We need 300 rings a year that close the rear end of a magnet rotor and give metal to drill away when each rotor, 7 kg once complete, is balanced to 40 g mm for 4,000 rpm. The datum is the rear end of the rotor's steel sleeve, 46 mm inside and 54 mm outside, with neodymium magnets on it that end 1.4 mm short of the datum; their field must not be shorted by nearby steel. The shaft's seat behind the sleeve is 45.05 mm, held to js5 (0.0055 mm either way), a bearing begins 19 mm behind the datum, and the rotor, from its magnets to its rear end, has to pass through a 63 mm stator bore.

Balancing needs heavy, easily drilled metal at a large radius. C45 tube, turned, parted and blackened, gives that cheaply. The 45 H7 bore presses onto the shaft with 0.02 to 0.056 mm of grip, so the ring needs no screws.

The rim is 60 mm across, 1.5 mm clear per side in the stator bore, and 10 mm wide. A 5 mm hole drilled 5 mm into it removes 0.77 g at radius 27.5 mm, or 21 g mm: half the permitted unbalance in one hole.

Toward the magnets the ring steps down to 52 mm for 4 mm. This shoulder bears on the sleeve alone and holds the wide rim away from the magnets, whose field would otherwise leak through it. At 14 mm long, the ring ends 5 mm before the bearing.

CAD program (CadQuery, mm):

```python
"""Balance ring. Shuts the rotor's sleeve in, and stands off its magnets; it and the shaft's collar are drilled as each rotor's balance asks"""

import cadquery as cq

EDGE, LEAD_IN = 0.5, 1
MIDDLE_D = 52
BALANCE_BORE = 45
BALANCE_D, BALANCE_L, BALANCE_STEP = 60, 14, 4

ring = (
    cq.Workplane("XZ")
    .moveTo(BALANCE_BORE / 2 + LEAD_IN, 0)
    .lineTo(MIDDLE_D / 2 - EDGE, 0)
    .line(EDGE, EDGE)
    .lineTo(MIDDLE_D / 2, BALANCE_STEP - EDGE)
    .tangentArcPoint((EDGE, EDGE))
    .lineTo(BALANCE_D / 2 - EDGE, BALANCE_STEP)
    .line(EDGE, EDGE)
    .lineTo(BALANCE_D / 2, BALANCE_L - EDGE)
    .line(-EDGE, EDGE)
    .lineTo(BALANCE_BORE / 2 + EDGE, BALANCE_L)
    .line(-EDGE, -EDGE)
    .lineTo(BALANCE_BORE / 2, LEAD_IN)
    .close()
    .revolve(360, (0, 0), (0, 1))
)

result = ring
```
